Through a hollow machine spindle with a 15 mm bore, this rod pulls a rotor's taper home with 5 kN, and it must be held from behind while the nuts are turned. Taking the taper's small end as datum, the hub in front has a 12 mm H7 seat 20 mm deep, then an M10 thread to 40 mm depth; behind, the spindle's rear face lies at 188 mm, and on it sit a collar with a 5 mm flange and 12.2 mm bore and two M10 nuts, 8.4 mm thick each. Fitters may knock the free tip sideways with 200 N while feeding the rotor in; the place is dry, and 60 rods a year are wanted.

The sideways knock settles the material. At the tip, 219 mm from the taper, 200 N puts 44 N m into the 11.97 mm stem, or 260 MPa. That would bend 316L; 17-4PH bar, bought aged, yields near 1,000 MPa. The 5 kN draw gives only 107 MPa in the 7.7 mm thread reliefs.

The stem is 210 mm long. Its first 20 mm fill the hub's seat, so bending does not reach the M10 foot, which is 17 mm long. The rear shoulder stands at 190 mm, inside the collar, so the nut clamps the collar before it can run up against the stem.

The M10 tip is 29 mm long and takes both nuts. A socket for a 5 mm hexagon key in its end holds the rod against turning; its pilot hole stops just beyond the second nut, which leaves solid metal under both. Each end is turned close to the collet, as the rod is slender.

The model, in FreeCAD:

```python
"""Draw rod: z = 0 is the front shoulder, at the bottom of the hub's seat; the taper's small end is at z = 20, and z grows to the rear."""

import math
import FreeCAD as App
import Part
from FreeCAD import Vector

ROD_SEAT_D = 12
BREAK = 0.3
ROD_D, ROD_L, TIP_L = ROD_SEAT_D - 0.03, 210, 29
FOOT_L = 17
THREAD_D = 10
THREAD_ROOT, THREAD_RELIEF = 7.7, 3
GRIP_AF, GRIP_DEPTH, GRIP_PILOT, GRIP_DRILL = 5.1, 6, 5.2, 8  # a 5 mm key in the tip holds the rod against the nuts


def stud(shoulder, length, d, root, relief):
    """Half section of a threaded end, from its shoulder to its tip: relief, thread, lead. It points down if length is negative."""
    way, lead, tip = math.copysign(1, length), (d - root) / 2, shoulder + length
    neck = shoulder + way * relief
    return [(root / 2, shoulder), (root / 2, neck), (d / 2, neck), (d / 2, tip - way * lead), (root / 2, tip)]


foot = stud(0, -FOOT_L, THREAD_D, THREAD_ROOT, THREAD_RELIEF)
tip = stud(ROD_L, TIP_L, THREAD_D, THREAD_ROOT, THREAD_RELIEF)
section = [
    (0, -FOOT_L),
    *reversed(foot),
    (ROD_D / 2 - BREAK, 0),
    (ROD_D / 2, BREAK),
    (ROD_D / 2, ROD_L - BREAK),
    (ROD_D / 2 - BREAK, ROD_L),
    *tip,
    (0, ROD_L + TIP_L),
    (0, -FOOT_L),
]
profile = Part.Face(Part.makePolygon([Vector(x, 0, z) for x, z in section]))
rod = profile.revolve(Vector(0, 0, 0), Vector(0, 0, 1), 360)

pilot = Part.makeCylinder(GRIP_PILOT / 2, GRIP_DRILL, Vector(0, 0, ROD_L + TIP_L - GRIP_DRILL))
rod = rod.cut(pilot)

grip_r = GRIP_AF / math.sqrt(3)
corners = [
    Vector(grip_r * math.cos(math.radians(60 * i)), grip_r * math.sin(math.radians(60 * i)), ROD_L + TIP_L)
    for i in range(6)
]
grip = Part.Face(Part.makePolygon(corners + corners[:1])).extrude(Vector(0, 0, -GRIP_DEPTH))
rod = rod.cut(grip)

result = rod
Part.show(result)
```
